Needed 3,000 times a year: the small member of a compound gear that runs in grease on a fixed Ø1.5 pin, standing on a support at height 0 under a ceiling at 5.5 mm. It carries a 44-tooth wheel, 1.5 mm thick, at height 3.6 to 5.1, which brings in 0.27 N·m at stall, and drives a 47-tooth wheel of module 0.3, shifted by -0.4, at 8.55 mm between axes and height 0.5 to 3.3, with 158 N on the teeth. Another wheel, Ø13 and centred 8.1 mm away, turns close by and reaches up to height 0.2.

The distance of 8.55 mm fixes 10 teeth at module 0.3, and I shift them by +0.4 against undercut. At a form factor of 0.3 the root sees 158 / (2.8 × 0.3 × 0.3) = 630 MPa, which calls for case-hardened 16MnCr5.

The neighbouring wheel leaves a radius of 1.62 mm at the foot, and the teeth reach 1.92. So the lowest 0.5 mm is a plain Ø2.4 hub, and the teeth begin above it.

From height 3.6 upward the teeth are turned down to Ø3.1 as a seat for the wheel, with a bevel at the top to start the press. This lets the hob run through the whole length before any wheel is in its way. The bore is 1.512 mm, lapped after pressing, and the piece is 5.35 mm long, so it floats by 0.15 mm under the ceiling.

The part in CadQuery (millimetres):

```python
"""Second pinion, with its foot at z = 0. Names that end in _Z are heights in the whole product, where the support stands at 24.1."""

import math
import cadquery as cq

EDGE = 0.25  # edge break
CEILING_Z = 29.6
PEDESTAL_Z = 24.1


class Gear:
    def __init__(self, module, teeth, shift, backlash):
        self.module = module
        self.teeth = teeth
        self.shift = shift
        self.backlash = backlash

    @property
    def pitch_d(self):
        return self.module * self.teeth

    @property
    def tip_d(self):
        return self.pitch_d + 2 * self.module * (1 + self.shift)

    @property
    def root_d(self):
        return self.pitch_d - 2 * self.module * (1.25 - self.shift)


class Pin:
    def __init__(self, d, hub_d):
        self.d = d
        self.hub_d = hub_d  # the plain end on which its gear stands


class Seat:
    def __init__(self, d, lead):
        self.d = d  # of the pinion's turned-down teeth
        self.lead = lead


PRESSURE_ANGLE, SHIFT, PINION_BACKLASH = 20, 0.4, 0.008
SECOND_PINION = Gear(0.3, 10, SHIFT, PINION_BACKLASH)
SECOND_WHEEL_Z = 27.7
THIRD_WHEEL_Z = 24.6
SMALL_PIN = Pin(1.5, 2.4)
PIN_PLAY = 0.012
GEAR_FLOAT = 0.15
SMALL_SEAT = Seat(3.1, 0.35)
GEAR_TOP_Z = CEILING_Z - GEAR_FLOAT


def polar(radius, degrees):
    return radius * math.cos(math.radians(degrees)), radius * math.sin(math.radians(degrees))


def gear_outline(gear, z):
    """Involute teeth, the first one on +x."""
    def involute(angle):
        return math.tan(angle) - angle

    pressure = math.radians(PRESSURE_ANGLE)
    base, root, tip = gear.pitch_d / 2 * math.cos(pressure), gear.root_d / 2, gear.tip_d / 2
    thickness = gear.module * (math.pi / 2 + 2 * gear.shift * math.tan(pressure)) - gear.backlash
    radii = [base + (tip - base) * (k / 5) ** 1.5 for k in range(6)]
    flank = [(r, math.degrees(thickness / gear.pitch_d + involute(pressure) - involute(math.acos(base / r)))) for r in radii]
    foot = flank[0][1]  # the flanks run radially from the base circle to the root
    pitch = 360 / gear.teeth

    outline = cq.Workplane("XY", origin=(0, 0, z)).moveTo(*polar(root, -foot))
    for k in range(gear.teeth):
        middle = k * pitch
        right = [polar(r, middle - half) for r, half in flank]
        left = [polar(r, middle + half) for r, half in reversed(flank)]
        outline = (
            outline.lineTo(*right[0])
            .spline(right[1:], includeCurrent=True)
            .threePointArc(polar(tip, middle), left[0])
            .spline(left[1:], includeCurrent=True)
            .lineTo(*polar(root, middle + foot))
            .threePointArc(polar(root, middle + pitch / 2), polar(root, middle + pitch - foot))
        )
    return outline.close()


def wheel_seat(pinion, seat, z, length):
    """A pinion's turned-down teeth, from z up to their lead-in."""
    blank = (
        cq.Workplane("XY", origin=(0, 0, z))
        .circle(seat.d / 2)
        .extrude(length)
        .faces(">Z")
        .chamfer(seat.lead)
    )
    return gear_outline(pinion, z).extrude(length).intersect(blank)


length, hub_top, teeth_top = (z - PEDESTAL_Z for z in (GEAR_TOP_Z, THIRD_WHEEL_Z, SECOND_WHEEL_Z))
result = (
    cq.Workplane("XY")
    .circle(SMALL_PIN.hub_d / 2)  # the neighbouring Ø13 wheel passes beside this hub
    .extrude(hub_top)
    .union(gear_outline(SECOND_PINION, hub_top).extrude(teeth_top - hub_top))
    .union(wheel_seat(SECOND_PINION, SMALL_SEAT, teeth_top, length - teeth_top))
    .faces("<Z")
    .workplane()
    .cskHole(SMALL_PIN.d + PIN_PLAY, SMALL_PIN.d + 2 * EDGE, 90)
)
```
